- The working chamber of a horizontal vacuum furnace: it holds the samples, and they may touch no metal at heat. 40 a year, plus spares.
- Samples: 125 mm across, 4 kg; 50 N with boat and plugs.
- Heat: 1,000 °C in argon or nitrogen, 900 °C in vacuum, over the middle 600 mm.
- Pressure: full vacuum inside, or up to 0.02 MPa over air.
- Furnace: 900 mm long, with 153 mm throats at its ends.
- Seals: at each end two silicone O-rings, 619 and 632 mm from the furnace's middle, kept under 200 °C. They take a diameter of 148.5 to 151 mm. They also carry the tube, inside metal sleeves of 152 mm bore.
- Soft end stops lie 650 mm from the middle.
- A user must be able to replace it without touching the heaters.

Samples at 1,000 °C may see no metal, so the chamber is quartz glass. It stands that heat, tolerates quick changes of temperature and is drawn as plain tube. Alumina would stand more heat than is needed, at a higher price.

The tube is 150 mm outside with a 4 mm wall. Its 142 mm bore leaves 17 mm over the samples' width for a boat, and its outside clears the furnace's throats by 1.5 mm.

At 1,300 mm it reaches 200 mm beyond the furnace at each end, so the silicone seals sit well away from the heat.

Vacuum gives 0.1 × 75 / 4 = 1.9 MPa of hoop stress. Bending adds (50 × 1,250 / 4 + 52 × 1,250 / 8) / 65,200 = 0.4 MPa. Both are low for quartz; creep when hot in vacuum is still to be tested.

The ends are plain, with no fused flanges. A spare is just a cut, chamfered and annealed length, and the metal sleeves slide over it. Square glass edges would stand 0.5 mm proud of the O-rings' 149 mm bore all round, nick them on their way over, and cut hands. So both ends have a ground chamfer of 1 mm outside, which narrows the edge to 148 mm, and of 0.5 mm inside. The outer O-ring still sits on the full diameter, 17 mm short of the chamfer.

The model, in OpenSCAD:

```openscad
// Quartz tube.

$fn = 192;

tube_d = 150;
tube_wall = 4;
tube_l = 1300;

// Ground on both ends, to spare the O-rings and hands.
outer_chamfer = 1;
inner_chamfer = 0.5;

outer_r = tube_d / 2;
inner_r = outer_r - tube_wall;
end_z = tube_l / 2;

// The wall's section, turned about the tube's axis.
rotate_extrude()
    polygon([
        [inner_r, inner_chamfer - end_z],
        [inner_r + inner_chamfer, -end_z],
        [outer_r - outer_chamfer, -end_z],
        [outer_r, outer_chamfer - end_z],
        [outer_r, end_z - outer_chamfer],
        [outer_r - outer_chamfer, end_z],
        [inner_r + inner_chamfer, end_z],
        [inner_r, end_z - inner_chamfer]
    ]);
```
